- This part carries the hot drum of a bench furnace above the control housing, and shields the controls from its heat.
- Datum: the drum's axis, x to the right, y to the rear.
- Below: four M3 pillars, 17 mm high, on the housing's top at x = ±86, y = ±68. The housing measures 220 × 240 mm.
- Above: the drum, 184 mm in diameter, on four 14 mm spacers at x = ±55, y = ±55. M4 screws come up through them from below.
- Passing through: a 6 mm thermocouple on the axis, and two 8 mm ceramic sleeves at x = 49, y = ±10.
- The drum's earth screw is at x = 0, y = 72. Its wire, with a lug 8 mm wide, goes down at x = 28, y = 72.
- Loads: under 100 N of weight, and a 60 N horizontal pull 327 mm above the top face.
- Air must pass underneath. The drum is fitted first, then both go on to the pillars.
- 3,000 a year.

A flat sheet would carry the weight but bend easily between pillars and spacers, so I fold down all four edges. It is 1.2 mm steel DC01, turret punched, folded on a brake and powder coated.

- At 194 mm square it reaches 5 mm past the drum and stays inside the housing's outline.
- The edges are 12 mm high overall. They end 6.2 mm above the housing, which leaves the air a way through.
- The pillar holes lie 109.6 mm from the axis, 17.6 mm outside the drum, so a screwdriver reaches them from above with the drum in place.
- The 60 N pull, taken diagonally, lifts one drum screw with up to 60 × 327 / 156 = 126 N. How far the sheet bends there is to be tested.
- The thermocouple has a 9 mm hole and the sleeves 10 mm holes, so neither touches the steel.
- A 44 × 24 mm window spans the earth screw and the wire's way down, and lets the lug through.

CAD program (build123d, mm):

```python
"""Deck."""

from build123d import *

SHEET = 1.2
BEND = 2 * SHEET  # outside radius
CLEAR = {3: 3.4, 4: 4.5}  # clearance holes for M3 and M4
DECK_W, DECK_EDGE = 194, 12
DECK_SCREWS = [(x, y) for x in (-86, 86) for y in (-68, 68)]
SPACERS = [(x, y) for x in (-55, 55) for y in (-55, 55)]
PROBE_HOLE = 9
EARTH_AT, LEAD_HOLE = (0, 72), 10
WINDOW_AT, WINDOW, WINDOW_R = (16, EARTH_AT[1]), (44, 24), 5  # opening under the drum's earth screw and wire
LEADS = [(49, -10), (49, 10)]
DOWN = (Align.CENTER, Align.CENTER, Align.MAX)


def channel(width, leg, t):
    """Section of a sheet bent down at both sides to an inside radius of t."""
    with BuildSketch() as section:
        with Locations((0, -leg)):
            RectangleRounded(width, 2 * leg, 2 * t)
            RectangleRounded(width - 2 * t, 2 * (leg - t), t, mode=Mode.SUBTRACT)
        Rectangle(width, leg, align=(Align.CENTER, Align.MAX), mode=Mode.INTERSECT)
    return section.sketch


def holes(face, spots, d):
    with Locations(face), Locations(*spots):
        Hole(d / 2, BEND)


with BuildPart() as deck:
    for plane in (Plane.XZ, Plane.YZ):
        with BuildSketch(plane):
            add(channel(DECK_W, DECK_EDGE, SHEET))
        extrude(amount=DECK_W / 2 - BEND, both=True)
    with Locations((0, 0, -BEND)), GridLocations(0, DECK_W - SHEET, 1, 2):  # front and rear edges cover the corners
        Box(DECK_W, SHEET, DECK_EDGE - BEND, align=DOWN)
    with BuildSketch(), Locations(WINDOW_AT):
        RectangleRounded(*WINDOW, WINDOW_R)
    extrude(amount=-SHEET, mode=Mode.SUBTRACT)
    holes(Plane.XY, DECK_SCREWS, CLEAR[3])
    holes(Plane.XY, SPACERS, CLEAR[4])
    holes(Plane.XY, LEADS, LEAD_HOLE)
    holes(Plane.XY, [(0, 0)], PROBE_HOLE)

result = deck.part
```
